The sliding head of a small CNC mill is two 10 mm aluminium plates, one above the other. Four spacers keep them apart; this part is the front pair.

- The plates' facing sides are 30 mm apart and must be parallel, because ball bushes in both run on the same rods.
- Each plate has a 5.5 mm hole on the part's axis. The lower plate is joined to it first, and the upper one later, from above.
- The spindle motor, 42 mm in diameter, has its axis 37 mm to the side.
- The plates' front edge is 7.5 mm in front of the part's axis.
- At worst a single spacer carries the whole 100 N lift force, in tension or compression.
- It stands in the open, among chips and fingers.
- 3,000 a year.

Because the plates go on at different times, each end needs its own screw. The post is therefore a plain round bar with an M5 thread in both ends.

It is turned from 303 stainless steel, which cuts freely and needs no coating. The diameter is 11 mm: a broad shoulder round the screw, and still 2 mm inside the plates' front edge. Around the thread, 75 mm² of steel carries 100 N at 1.3 MPa, so strength decides nothing.

Length does. Both ends are faced square to 30 mm, and all spacers of a head must be equal, or the plates tilt and the bushes bind.

A 4.2 mm hole runs right through, drilled half from each end, with 13 mm of thread at each. A 20 mm screw uses 10 mm of it after the plate. The outer edges have 0.5 mm chamfers.

The model, in OpenSCAD:

```openscad
// Post.

$fn = 96;

M5 = 5;
END_THREAD = 13;
M5_CORE = 4.2;
EDGE = 0.5;  // chamfer on turned ends
POST_D = 11;
POST_LENGTH = 30;

eps = 0.01;

module round_bar(d, length) {
    r = d / 2;
    rotate_extrude()
        polygon([
            [0, 0],
            [r - EDGE, 0],
            [r, EDGE],
            [r, length - EDGE],
            [r - EDGE, length],
            [0, length]
        ]);
}

module post() {
    difference() {
        round_bar(POST_D, POST_LENGTH);
        translate([0, 0, -eps])
            cylinder(d = M5_CORE, h = POST_LENGTH + 2 * eps);
        translate([0, 0, POST_LENGTH - END_THREAD])
            cylinder(d = M5, h = END_THREAD + eps);
        translate([0, 0, -eps])
            cylinder(d = M5, h = END_THREAD + eps);
    }
}

post();
```
